- Front cover of a floor-standing freeze dryer: it takes in cooling air and shows a touch screen to a standing user.
- Datum: x = 0 centreline; y = 0 at the cover's upper edge, forward positive; z above the floor; mm.
- The upper edge is at z 716, under a worktop, and 460 wide.
- Screen: on a plane that falls forward from that edge, 30° from vertical; centre 112 down it; body 191 x 119, bezel 204 x 132, 0.58 kg, tapped with 1 N.
- Condenser: x ±130, z 75 to 320, front at y 105. Its fan is 200 across with an 80 hub.
- The machine's floor reaches y 116; its underside is at z 72.
- Two bevelled corner pieces, welded to the cover, hold it to the frame. Each runs from (±185.7, 118.8) to (±230, 66), and its top must be closed.
- Fingers stay out of the air inlet. No press tools.
- Yearly need: 300.

A readable screen and an air inlet in front of the condenser fit on one sheet with one bend. I use 1.2 mm DC01 steel, turret punched and bent, and painted once the corner pieces are welded on.

The sloping part is 240 mm long and brings the face 120 mm forward, just clear of the machine's floor. The vertical face is 371 mm wide, where the corner pieces meet it. Above the bend the sheet widens to 460 mm, so the slope itself closes the tops of both corners.

The screen's opening is 192 x 120 mm. That leaves its body 0.5 mm a side, and the bezel covers the edge by 6 mm.

The grille has 126 slots of 42 x 5.5 mm, too narrow for a finger. They open about 283 cm². The fan's own ring is π/4 x (20² - 8²) = 264 cm², so the grille is not the tighter of the two. Webs of 5 and 6 mm stay between the slots.

CAD program (build123d, mm):

```python
"""Front. Here y = 0 lies 250 behind the cover's upper edge and forward is -y; z is above the floor. The cheeks are the corner pieces."""

from math import radians, sin, tan
from build123d import *

HALF_W = 230
HALF_D = 250
BASE_Z = 72
PANEL_TOP = 716
SKIN = 1.2
NOSE, SLOPE_ANGLE, BEVEL_DEPTH, BEVEL_ANGLE = 120, 30, 54, 40  # the bevel is one flat facet
FRONT_SLOT, FRONT_PITCH, FRONT_GRID, FRONT_GRILLE_Z = (42, 5.5), (48, 10.5), (7, 18), 222.5
FACE_Y = -HALF_D - NOSE
SCREEN_DOWN = 112
SCREEN_HOLE = (192, 120)
CUT = Mode.SUBTRACT
FACE = Plane((0, FACE_Y, 0), (1, 0, 0), (0, -1, 0)).location
SLOPE = Pos(0, -HALF_D, PANEL_TOP) * Rot(90 - SLOPE_ANGLE, 0, 0)
SCREEN = SLOPE * Pos(0, -SCREEN_DOWN)


def bent(points, t):
    """Section of a sheet that lies to the left of its outer line."""
    outer = [Vector(p) for p in points]
    lefts = [Vector(0, 0, 1).cross(b - a).normalized() for a, b in zip(outer, outer[1:])]
    inner = [p + (m + n) * t / (1 + m.dot(n)) for p, m, n in zip(outer, lefts[:1] + lefts, lefts + lefts[-1:])]
    with BuildSketch() as section:
        Polygon(*outer, *inner[::-1], align=None)
        for line, radius in ((inner, t), (outer, 2 * t)):
            fillet([section.vertices().sort_by_distance(p)[0] for p in line[1:-1]], radius)
    return section.sketch


def grille(slot, pitch, grid, z, wall=Location()):
    """The slots of a grille about x = 0, y = z of that wall."""
    with BuildPart() as opening:
        with BuildSketch():
            SlotOverall(*slot)
        extrude(amount=2 * SKIN, both=True)
    return [wall * Pos(0, z) * at * opening.part for at in GridLocations(*pitch, *grid).local_locations]


def slope_z(y, inset=0):
    """Height of the sloping face at y, or of the plane that lies inset behind it."""
    return PANEL_TOP + (y + HALF_D) / tan(radians(SLOPE_ANGLE)) - inset / sin(radians(SLOPE_ANGLE))


FACE_HALF = HALF_W - (BEVEL_DEPTH - SKIN) * tan(radians(BEVEL_ANGLE))  # where the cheeks meet the back of the front

length, corner = NOSE / sin(radians(SLOPE_ANGLE)), (NOSE - BEVEL_DEPTH) / sin(radians(SLOPE_ANGLE))
with BuildPart() as front:
    with BuildSketch(Plane.YZ):
        add(bent([(-HALF_D, PANEL_TOP), (FACE_Y, slope_z(FACE_Y)), (FACE_Y, BASE_Z)], SKIN))
    extrude(amount=FACE_HALF, both=True)
    with BuildSketch(Plane(SLOPE)):  # the sloping face widens over the cheeks
        half = [(FACE_HALF, SKIN - length), (HALF_W, -corner - SKIN), (HALF_W, 0)]
        Polygon(*half, *[(-x, y) for x, y in half[::-1]], align=None)
    extrude(amount=-SKIN)
    with Locations(SCREEN):
        Box(*SCREEN_HOLE, 4 * SKIN, mode=CUT)

result = front.part - grille(FRONT_SLOT, FRONT_PITCH, FRONT_GRID, FRONT_GRILLE_Z, FACE)
```
